On an overhead carrier, two parallel bridge girders each hold a guide post that hangs from mid-span. This part joins the girders there, so that the posts cannot twist them. The girders are 200 mm high, with facing sides 3,010 mm apart; under each, flush with its underside, a 25 mm steel plate projects 125 mm toward the other girder. In a brake stop each post brings a moment of 11.7 kN m, both in the same sense, and neither post head may turn by more than 3 mrad. The air is wet and the steelwork is painted. Twelve are needed a year.

The two end moments bend the beam into an S, so the rotation at each end is M L / 6 E I. A 100 × 200 × 4 mm box section standing upright has I = 12.0 million mm⁴. It turns by 11.7e6 × 3,010 / (6 × 210,000 × 12.0e6) = 2.3 mrad, and the bending stress is about 97 MPa. A 100 × 100 × 4 section would turn about 12 mrad.

The height of 200 also matches the girders, so the beam's underside rests on the projecting plates and can be welded to them as well as to the girder sides.

S355 box section is stocked and welds readily to the bridge. The part is one square saw cut at each end, 3,010 mm apart, with no holes.

The model, in build123d:

```python
"""Head beam."""

from collections import namedtuple
from build123d import *

Section = namedtuple("Section", "w h wall")
POST_Y = 1580
GIRDER = Section(150, 200, 5)
HEAD_BEAM = Section(100, 200, 4)  # it ties the heads of the posts, so that they do not twist the girders


def box_section(section):
    with BuildSketch(Plane.YZ) as sketch:
        RectangleRounded(section.w, section.h, 2 * section.wall)
        RectangleRounded(section.w - 2 * section.wall, section.h - 2 * section.wall, section.wall, mode=Mode.SUBTRACT)
    return sketch.sketch


section = HEAD_BEAM
length = 2 * POST_Y - GIRDER.w

with BuildPart() as part:
    extrude(box_section(section), length / 2, both=True)

result = part.part
```
